Staff wind an arm up and down with a small wheel on the end of a shaft. This is the wheel's core. Lengths count from the shaft's shoulder.

- Shaft end: 9.96 mm diameter, 22 long, with a flat 8 mm long centred 7 mm from the shoulder.
- A rubber sleeve, 45 mm bore, 55 outside and 26 long, is glued on as the grip.
- A 55 mm end cap closes the outer end with one central M5 screw, which reaches 11 mm in.
- Hand force is up to 100 N at the rim, in both directions; somebody may also lean on it with 200 N.
- It must come off without a puller.
- Quantity: 20 a year, for indoor use in public view.

Apart from one cross thread, all the surfaces are round and share one axis, so the hub is turned from 6061 bar at both ends, then anodised. Aluminium keeps the weight at the end of the shaft small.

A rim 55 mm across and 14 long is flush with the sleeve and gives it a shoulder. The body behind it is 44.9 mm across, which leaves 0.1 for glue, and ends level with the sleeve at 40 mm, where the cap closes both.

The bore is 10 mm, which leaves 0.04 on the shaft end, so the wheel slides off by hand. It is 23 deep, 1 mm more than the shaft end, so the hub seats on the shoulder and not on the shaft's tip. The remaining 17 mm are tapped M5 for the cap.

An M6 cross thread meets the flat, 7 mm from the shoulder. It lies in the rim, where the sleeve does not cover it, so one set screw carries the torque and frees the wheel.

The part in OpenSCAD (millimetres):

```openscad
// Handwheel hub.

$fn = 96;

SPINDLE_SEAT = 10;
SPINDLE_SEAT_L = 22;
WHEEL_D = 55;
WHEEL_RIM = 14;
WHEEL_BEVEL = 2;
GRIP_L = 26;
GRIP_BORE = 45;
GLUE_PLAY = 0.1;

eps = 0.01;

module body() {
    wheel_r = WHEEL_D / 2;
    grip_r = (GRIP_BORE - GLUE_PLAY) / 2;
    height = WHEEL_RIM + GRIP_L;

    rotate_extrude()
        polygon([
            [0, 0],
            [wheel_r - WHEEL_BEVEL, 0],
            [wheel_r, WHEEL_BEVEL],
            [wheel_r, WHEEL_RIM],
            [grip_r, WHEEL_RIM],
            [grip_r, height - 1],
            [grip_r - 1, height],
            [0, height]
        ]);
}

module spindle_seat() {
    translate([0, 0, -eps])
        cylinder(h = SPINDLE_SEAT_L + 1 + eps, d = SPINDLE_SEAT);
    // lead-in
    translate([0, 0, -eps])
        cylinder(h = 0.5 + eps, r1 = SPINDLE_SEAT / 2 + 0.5 + eps, r2 = SPINDLE_SEAT / 2);
}

difference() {
    body();
    spindle_seat();
    translate([0, 0, -eps])
        cylinder(h = WHEEL_RIM + GRIP_L + 2 * eps, d = 5);  // M5, for the cap
    translate([0, 0, WHEEL_RIM / 2])
        rotate([0, 90, 0])
            cylinder(h = WHEEL_D, d = 6);  // M6, for the set screw
}
```
